This is the hollow needle of an automated liquid handler. It pierces vial caps, draws and delivers the sample, and senses liquid electrically.

- Datum: the underside of a fixed foot through which it slides. Guides, collar and seals will be bored to suit its diameter.
- Raised, its top end lies 267 mm above the datum and its tip must stay inside the foot. The stroke is 175 mm.
- A collar flush with the top holds it, and a tube's ferrule seals on that end.
- Raised, it is steadied 196 mm above the datum by a close sleeve, and by a guide whose close bore begins 5.8 mm above the datum, under a funnel.
- Caps need up to 40 N; the drive stalls at 67 N, and the probe must survive that while its tip is held.
- It is washed in a 4 mm well, with solvent rising round it.
- It enters a tight PTFE seal for injection.
- Water and ethanol, up to 6 bar.
- 300 a year, plus spares.

Buckling sets the diameter. Raised, 196 - 5.8 = 190.2 mm stands free, fixed at the sleeve and pinned at the guide. A tube 2.3 mm outside and 0.8 mm inside has I = 1.35 mm⁴ and buckles at π² x 193,000 x 1.35 / (0.7 x 190.2)² = 145 N, over twice the stall force. With the same bore, 1.5 mm outside would give about 25 N, too little even for a cap. The cost is a larger hole in each septum.

In the 4 mm well, 0.85 mm remains all round for solvent. The bore holds 0.503 x 264.2 = 133 µL.

A length of 266 mm keeps the raised tip 1 mm inside the foot and takes it 174 mm below at full stroke.

I cut it from 316 tube, which conducts for the sensing and resists both liquids, then passivate it. The top is square for the ferrule. The tip is ground from 2.3 to 0.8 mm over 3 mm, to open the PTFE seal gently.

The tip is closed, to pierce caps: an open end ground to 1.3 mm is a ring 0.25 mm wide round the 0.8 mm bore, which can punch a core from the septum and block itself. So a welded 316 plug closes the lowest 1.8 mm of the bore, the cone ends in a 0.8 mm flat, and a 0.7 mm hole is drilled from the side into the bore, centred 2.2 mm above the tip, where the cone keeps it clear of the PTFE seal. The cost is that the tip must stand 2.6 mm deep in a liquid to draw it. With the tip held at stall, the flat bears 67 / 0.50 = 134 MPa; annealed 316 yields at 205 MPa. The flat is no wider than the plug, so the weld carries all of that force: it must reach 1 mm up from the finished tip, where the wall round the plug is 0.25 mm thick and bears 67 / 0.825 = 81 MPa.

The part in build123d (millimetres):

```python
"""Probe. The origin is the middle of its top end, 267 mm above the brief's datum when raised; z points up."""

from build123d import *

PROBE_D = 2.3
PROBE_BORE = 0.8
PROBE_L = 266
POINT_D, POINT_L = 0.8, 3
PLUG_L = 1.8  # welded into the bore's lower end, 1 mm deep from the finished tip
HOLE_D, HOLE_Z = 0.7, 2.2  # side hole, and its height above the tip


def turned(*profile):
    """A profile of (diameter, z) corners revolved about z."""
    with BuildPart() as part:
        with BuildSketch(Plane.XZ):
            Polygon(*[(d / 2, z) for d, z in profile], align=None)
        revolve(axis=Axis.Z)
    return part.part


with BuildPart() as probe:  # tube and plug as one
    add(turned((0, -PROBE_L), (POINT_D, -PROBE_L), (PROBE_D, POINT_L - PROBE_L), (PROBE_D, 0), (PROBE_BORE, 0),
               (PROBE_BORE, PLUG_L - PROBE_L), (0, PLUG_L - PROBE_L)))
    with Locations(Pos(0, PROBE_D / 2, HOLE_Z - PROBE_L) * Rot(90, 0, 0)):  # through one wall only
        Cylinder(HOLE_D / 2, PROBE_D, mode=Mode.SUBTRACT)

result = probe.part
```
